Each front wheel of a toy car hangs on an arm that swings about an upright kingpin. The same part must serve left and right; 40,000 a year. Heights are from the underside of the kingpin's upper washer, distances rearward from the kingpin.

- Kingpin: a fixed brass sleeve, 3 mm across and 8 mm long, between 4.5 mm washers. A fixed 6 mm boss carries the lower washer.
- Tie-bar pivot: a parallel 3 mm sleeve 30 mm behind. Its screw head, 4 mm across and 1.6 mm high, bears on the sleeve's lower end at −8.0 mm. The tie bar lies on top of the arm.
- Axle: a 2 mm steel rod turning crosswise, 5 mm behind and 5.1 mm below. The wheel's hub runs 5.15 mm out from the kingpin.
- Load: 22.5 N upward on the wheel, 8.45 mm out from the kingpin and 5 mm behind it.
- Other kits use the part as a beam for 2 mm rods, at places that fit a 5 mm grid.

One part for both sides means a shape that is the same end for end and side to side. I make it a 40 × 10 × 10 mm ABS beam, moulded hollow from below with 1.5 mm walls.

At each end a boss hangs from the roof and stops 2.3 mm short of the lower edge. That recess takes the fixed boss at one end and the screw head at the other. The boss is 7.7 mm long on an 8 mm sleeve, which leaves 0.3 mm of end play however hard the nut is tightened. Its 3.1 mm bore is straight for the top 3 mm and drafted below. The wheel's load tries to tip the boss with 22.5 × √(8.45² + 5²) = 221 N mm, so thin webs tie it to three walls.

Cross holes of 2.15 mm at 5, 15 and 25 mm let the axle turn from either end and take rods in other builds; those at 0 and 30 mm end at the bosses. They need a slide on each side of the mould.

The model, in FreeCAD:

```python
"""Knuckle. A beam that is the same end for end and on both sides of the car.

y runs rearward from the kingpin; z runs up from the beam's lower edge, 10.1 mm below the underside of the upper washer.
"""

import FreeCAD as App
import Part
from FreeCAD import Vector
from math import radians, tan

DRAFT = 0.5
SLOPE = tan(radians(1.2 * DRAFT))  # of the bosses and their core pins
LEAD_IN = 0.3
ROOT_R = 0.5  # inside corners of mouldings
RUN_BORE = 2.15
SLEEVE_D = 3
PIVOT_BORE, PIVOT_LAND = SLEEVE_D + 0.1, 3  # under this land the knuckle's bore has draft
ARM = 30  # kingpin to tie-bar pivot
BEAM, BEAM_WALL = 10, 1.5
BEAM_BOSS, BOSS_RECESS, WEB_T, WEB_Y = 5, 2.3, 1.1, 2.1  # webs tie each boss to three walls
AXLE_Y = 5
TOP_HOLES = [(10, 3), (15, 2), (20, 3)]  # y, diameter
CROSS_HOLES = [0, AXLE_Y, ARM / 2, ARM - AXLE_Y, ARM]


def drafted_block(width, length, height, base, draft):
    """A block centred on base in x and y that narrows upward by draft degrees on each side."""
    x, y = width / 2, length / 2
    inset = height * tan(radians(draft))
    block = Part.makeWedge(-x, 0, -y, inset - y, inset - x, x, height, y, y - inset, x - inset)
    block.Placement = App.Placement(base, App.Rotation(Vector(1, 0, 0), 90))
    return block


def lead_in(d, z, way, size=LEAD_IN):
    """The cone that chamfers the mouth of a hole along z; way is 1 at a top face, -1 at a bottom face."""
    return Part.makeCone(d / 2, d / 2 + size, size, Vector(0, 0, z - way * size), Vector(0, 0, way))


def knuckle_room():
    """The hollow of the knuckle, open downward."""
    room = drafted_block(
        BEAM - 2 * BEAM_WALL, ARM + BEAM - 2 * BEAM_WALL, BEAM - BEAM_WALL, Vector(0, ARM / 2, 0), DRAFT
    )
    return room.makeFillet(ROOT_R, [e for e in room.Edges if e.CenterOfMass.z > 0.1])


boss = BEAM - BOSS_RECESS
knuckle = drafted_block(BEAM, ARM + BEAM, BEAM, Vector(0, ARM / 2, 0), DRAFT)
knuckle = knuckle.cut(knuckle_room())
for y in CROSS_HOLES:
    knuckle = knuckle.cut(
        Part.makeCylinder(RUN_BORE / 2, BEAM, Vector(-BEAM / 2, y, BEAM / 2), Vector(1, 0, 0))
    )

# boss and webs at the kingpin, then the same turned round at the tie-bar pivot
web_h = BEAM - BOSS_RECESS - BEAM_WALL / 2
web_l = (BEAM - BEAM_WALL) / 2
cross_web = drafted_block(BEAM - BEAM_WALL, WEB_T, web_h, Vector(0, WEB_Y, BOSS_RECESS), -DRAFT)
end_web = drafted_block(WEB_T, web_l, web_h, Vector(0, -web_l / 2, BOSS_RECESS), -DRAFT)
post = Part.makeCone(BEAM_BOSS / 2, BEAM_BOSS / 2 + boss * SLOPE, boss, Vector(0, 0, BOSS_RECESS))
pivot = post.multiFuse([cross_web, end_web])
far_pivot = pivot.rotated(Vector(0, ARM / 2, 0), Vector(0, 0, 1), 180)
knuckle = knuckle.multiFuse([pivot, far_pivot]).removeSplitter()

core_pin = Part.makeCone(
    PIVOT_BORE / 2 + (boss - PIVOT_LAND) * SLOPE, PIVOT_BORE / 2, boss - PIVOT_LAND, Vector(0, 0, BOSS_RECESS)
)
for y in (0, ARM):
    knuckle = knuckle.cut(core_pin.translated(Vector(0, y, 0)))
    knuckle = knuckle.cut(Part.makeCylinder(PIVOT_BORE / 2, BEAM + 2, Vector(0, y, -1)))
    knuckle = knuckle.cut(lead_in(PIVOT_BORE, BOSS_RECESS, -1).translated(Vector(0, y, 0)))
for y, d in TOP_HOLES:
    knuckle = knuckle.cut(Part.makeCylinder(d / 2, BEAM + 2, Vector(0, y, -1)))

result = knuckle.removeSplitter()
Part.show(result)
```
